- Takes a vacuum line through the back wall of a distillation chamber.
- Datum: the wall's chamber face. The wall is 1.5 mm thick with a 13.6 mm hole.
- Behind the wall: a G1/4 lock nut, 5 mm thick, then a tee with a G1/4 female thread 11 mm deep. The tee's face is 8 mm behind the datum.
- In the chamber: a wire-spiral hose, 8 mm bore and 13 mm outside, pushed on by hand.
- The test method asks for a clear bore of 8 mm all the way.
- Pressure down to 1 mmHg, with hydrocarbon vapour. The joint to the tee is made with thread sealant.
- 60 a year.

The 8 mm bore decides everything else. The hose has the same bore, so it must stretch over a tail with a thin wall: 9.4 mm outside leaves 0.7 mm of metal. In 304 steel that is sound, and it stands the vapour. One bead of 10.2 mm near the tip holds the hose, and the tip tapers to 9.2 mm to start it.

The piece is turned from bar in one length of 39 mm, with the tail at one end and the thread at the other. The bore is drilled from both ends.

An 18 mm collar, 3 mm thick, bears on the chamber side of the wall, and the lock nut pulls it tight from behind. The G1/4 thread reaches 17 mm behind the datum. Wall and nut take 6.5 mm of that, and 9 mm enter the tee, short of its 11 mm depth. A groove 2 mm long and 11.2 mm across under the collar gives the threading tool room to run out, and lets the nut draw up fully.

The collar has two milled flats, 16 mm across, for a spanner that holds the piece while the lock nut and the tee are tightened. On a plain round collar it would find no hold, and pliers on the tail would crush its thin wall. Each flat is 8.2 mm wide, and with the piece central, 1.2 mm of collar still bears on the wall beside the 13.6 mm hole.

The model, in FreeCAD:

```python
"""Wall fitting."""

import FreeCAD as App
import Part
from FreeCAD import Vector

G14 = 13.157
VACUUM_BORE = 8
TEE_GAP = 8


def turned(rows):
    """Revolves the half section rows (radius, z) about the z axis."""
    points = [Vector(r, 0, z) for r, z in rows]
    face = Part.Face(Part.makePolygon(points + points[:1]))
    return face.revolve(Vector(0, 0, 0), Vector(0, 0, 1), 360)


WALL_THREAD = TEE_GAP + 9
WALL_RELIEF = (11.2, 2)
TAIL = [(4.7, 0), (4.7, 12), (5.1, 12), (5.1, 13), (4.6, 19)]  # a hose tail with one bead, from its root
COLLAR_FLATS = 16  # across the collar's two flats, for a spanner
WALL_FITTING_ROWS = [
    (G14 / 2 - 0.9, -WALL_THREAD),
    (G14 / 2, 0.9 - WALL_THREAD),
    (G14 / 2, -WALL_RELIEF[1]),
    (WALL_RELIEF[0] / 2, -WALL_RELIEF[1]),
    (WALL_RELIEF[0] / 2, 0),
    (9, 0),
    (9, 2.5),
    (8.5, 3),
] + [(r, 3 + z) for r, z in TAIL]
rows = [(VACUUM_BORE / 2, WALL_FITTING_ROWS[0][1]), *WALL_FITTING_ROWS, (VACUUM_BORE / 2, WALL_FITTING_ROWS[-1][1])]

piece = turned(rows)
for x in (-COLLAR_FLATS / 2 - 10, COLLAR_FLATS / 2):  # clear of thread and tail
    piece = piece.cut(Part.makeBox(10, 20, 10, Vector(x, -10, -5)))

result = piece
Part.show(result)
```
